- Latches a plug-in left wing to a drone; the crew presses it with a thumb to release the wing.
- Datum: root leading edge; s aft, h up, in mm; inboard and outboard are from the wing's root face.
- Housing in the wing: s = 18 to 56, open at the top, 4.65 deep outboard at the fixing place and 4.9 from s = 26 on. Fixing place at s = 18 to 26, from h = 7 up. Floor under the thumb at h = 11. Beyond the housing a groove, 2.2 to 4.9 outboard, runs on to s = 60.
- Wing's top surface: h = 19.6 at s = 30, 22.7 at s = 51.
- Strike plate: 8.5 to 9.5 inboard, with an opening 10 wide centred at s = 51, h = 9.55 to 17.05.
- Passage for the hook, before and behind the plate: s = 46 to 56, h = 9.5 to 19.5, ending 17.5 inboard.
- Must snap in unaided and hold 20 N; thumb force under 5 N.
- Used daily outdoors; 100 a year.

A spring, button and hook in one piece avoid a pivot and a loose spring in a space under 5 mm deep. Printed PA12 bends often enough without cracking if the strain stays low.

The leaf springs from the bonded foot and runs 21 mm to the button. It is 4 mm wide and tapers from about 2.4 to 2.1 mm. Pressing 2.3 mm takes about 3 N and strains it 1.5 x 2.3 x 2.3 / 25² = 1.3%. The button stands 3.3 mm above the wing. Its underside slopes by 8.5°, because the leaf's end tips by about 8°, so it lands flat on the floor.

The hook is 8 mm wide and 3 mm thick. Its 1.3 mm barb sits 0.6 mm behind the strike plate, and a 20° ramp lets it snap in. A 4 x 2 mm tongue beside the button runs in the groove and takes the wing's pull, so the thin leaf only has to bend.

The part in CadQuery (millimetres):

```python
"""Left catch, drawn as the right one and mirrored.
x is s and z is h; y is measured from the drone's middle, so the wing's root face lies at y = -227 and outboard is -y."""

import cadquery as cq

FRAME_Y = 218
FRAME_HALF = 9
FRAME_OUT = FRAME_Y + FRAME_HALF
WING_ROOT = (FRAME_OUT, 0, 248, 23.5, 4.5)
CATCH_S = 51
CATCH_WIDE = 8
HOOK_H = 17
HOOK_T = 3
BARB = 1.3
CATCH_TRAVEL = 2.3
BARB_PLAY = 0.6
CATCH_STOP = 11
CATCH_TILT = 0.6
LEAF_UNDERSIDE = [(26, 16.1, 3), (30, 17.3, 0), (CATCH_S - CATCH_WIDE / 2, 20.5, 1.5)]  # the leaf tapers toward the button
TONGUE, TONGUE_H = (4, 2, 7.5), 15  # it runs in the wing's groove and takes the pull off the leaf
CATCH_PLATE = (14, 16, 1)


def make_right_catch():
    """A leaf along the wing root: pressing its button drops the barb from behind the strike plate (CATCH_PLATE)."""
    y, s0, s1 = WING_ROOT[0], CATCH_S - CATCH_WIDE / 2, CATCH_S + CATCH_WIDE / 2
    behind, heel = FRAME_Y - CATCH_PLATE[2] / 2 - BARB_PLAY, CATCH_STOP + CATCH_TRAVEL

    # corners (s, h, radius)
    corners = [
        (18, 7, 0), (26, 7, 0), *LEAF_UNDERSIDE,
        (s0, heel - CATCH_TILT, 0), (s1, heel + CATCH_TILT, 0),
        (s1, 26, 1.5), (s0, 26, 1.5), (s0, 22.6, 0), (30, 19.7, 40), (18, 16.3, 0),
    ]
    leaf = (
        cq.Workplane("XZ", origin=(0, y + 0.5, 0))
        .polyline([(s, h) for s, h, _ in corners])
        .close()
        .extrude(-4)
    )
    for s, h, radius in corners:
        if radius:
            leaf = leaf.edges("|Y").edges(cq.NearestToPointSelector((s, y + 2.5, h))).fillet(radius)

    # hook, with a lead-in of 20 degrees
    hook = (
        cq.Workplane("YZ", origin=(s0, 0, 0))
        .polyline([
            (y + 1, HOOK_H - HOOK_T),
            (y + 1, HOOK_H),
            (behind, HOOK_H),
            (behind, HOOK_H + BARB),
            (behind - 0.6, HOOK_H + BARB),
            (behind - 6.5, HOOK_H - 0.8),
            (behind - 6.5, HOOK_H - HOOK_T),
        ])
        .close()
        .extrude(CATCH_WIDE)
    )

    tongue = (
        cq.Workplane("XY")
        .box(*TONGUE, centered=False)
        .translate((s1, y + 4.5 - TONGUE[1], TONGUE_H))
    )
    return leaf.union(hook).union(tongue)


result = make_right_catch().mirror("XZ")
```
